A gas-and-oil cylinder relieves the shoulder of a robot arm. This piece closes its rear end and hangs it on a pin. Datum: the pin's axis and the bearing's mid-plane.

- Bearing: 30 × 62 × 25 mm, spherical, greased through a groove in its outer ring. It must be held both ways.
- Cylinder tube: 65 mm outside, 50 mm bore, square to the pin, its end face 50 mm from the pin's axis.
- Four M12 tie rods on a 62 mm square around the tube.
- Pull along the tube: 38 kN at worst in service, 50 kN when the burst disc opens.
- The tube's rear side is dry and must breathe through an M8 filter.
- The pin's boss ends 23 mm from the mid-plane, 64 mm across, widening to 72 mm; the casting behind it starts at 49 mm.
- The cylinder swings about 30° in all.
- 200 a year, in dust.

At 200 a year a forging die would not pay, so the cap is milled from S355 square bar.

The eye is 86 mm across and 36 mm thick, which leaves 12 mm of wall beside the bearing. At the section weakened by the grease hole, 38 kN gives about 47 MPa on average. The bearing enters from one side against a shoulder, and a circlip holds it.

Towards the tube the eye grows into an 86 mm square flange, 27 mm thick, with room for four M12 threads 24 mm deep. The flange starts 38 mm from the pin's axis, so it swings past the widening boss with about 3 mm to spare.

A seat 15 mm deep centres the tube and puts its end at 50 mm. Between that seat and the bearing 19 mm of steel remains. In it a 5 mm hole from the seat's floor meets a cross hole to the filter's port on the flank.

The part in CadQuery (millimetres):

```python
"""Balancer cap."""

import cadquery as cq

BARREL_D = 65
EYE_T = 36
BEARING_D, BEARING_W = 62, 25
CAP = 86
CAP_X = 65
CAP_SEAT = 15
TIE_PITCH = 62


def seat(plane, d, depth):
    """A fitting bore with a lead-in."""
    return (
        cq.Workplane(plane)
        .polyline([(0, 0), (d / 2 + 0.8, 0), (d / 2, -0.8), (d / 2, -depth), (0, -depth)])
        .close()
        .revolve(360, (0, 0, 0), (0, 1, 0))
    )


CAP_T, EYE_R = 27, CAP / 2
BEARING_SEAT_L, BEARING_SHOULDER, CIRCLIP_GROOVE = (EYE_T + BEARING_W) / 2, 56, (65, 2.15)  # DIN 472
VENT_X, VENT_Z = 22, 42  # the air side breathes through a filter on the cap's +x flank


def eye(r, end):
    """An eye about the origin, in the x-z plane, with a shank as far as z = end."""
    return (
        cq.Workplane("XZ")
        .moveTo(r, 0)
        .threePointArc((0, -r), (-r, 0))
        .lineTo(-r, end)
        .lineTo(r, end)
        .close()
        .extrude(EYE_T / 2, both=True)
    )


cap = (
    cq.Workplane("XY", origin=(0, 0, CAP_X - CAP_T))
    .rect(CAP, CAP)
    .extrude(CAP_T)
    .union(eye(EYE_R, CAP_X))
)

# barrel seat
cap = cap.cut(seat(cq.Plane((0, 0, CAP_X), (1, 0, 0), (0, -1, 0)), BARREL_D, CAP_SEAT))

# bearing seat, open towards -y
shoulder = cq.Workplane("XZ").circle(BEARING_SHOULDER / 2).extrude(EYE_T / 2, both=True)
circlip = (
    cq.Workplane("XZ", origin=(0, -BEARING_W / 2, 0))
    .circle(CIRCLIP_GROOVE[0] / 2)
    .extrude(CIRCLIP_GROOVE[1])
)
cap = (
    cap.cut(seat(cq.Plane((0, -EYE_T / 2, 0), (1, 0, 0), (0, 0, -1)), BEARING_D, BEARING_SEAT_L))
    .cut(shoulder)
    .cut(circlip)
)

# meets the groove in the bearing's outer ring
grease_hole = (
    cq.Workplane("YZ", origin=(-EYE_R, 0, 0))
    .circle(6 / 2)
    .extrude(EYE_R - BEARING_D / 2 + 2)
)
cap = cap.cut(grease_hole)

ties = (
    cq.Workplane("XY", origin=(0, 0, CAP_X))
    .rarray(TIE_PITCH, TIE_PITCH, 2, 2)
    .circle(12 / 2)
    .extrude(-24)
)
vent = (
    cq.Workplane("XY", origin=(VENT_X, 0, VENT_Z))
    .circle(5 / 2)
    .extrude(CAP_X - CAP_SEAT - VENT_Z)
)
flank = cq.Workplane("YZ", origin=(CAP / 2, 0, VENT_Z))
way = flank.circle(5 / 2).extrude(-(CAP / 2 - VENT_X + 3))
breather = cq.Workplane("YZ", origin=(CAP / 2, 0, VENT_Z)).circle(8 / 2).extrude(-12)
cap = cap.cut(ties).cut(vent).cut(way).cut(breather)

result = cap
```
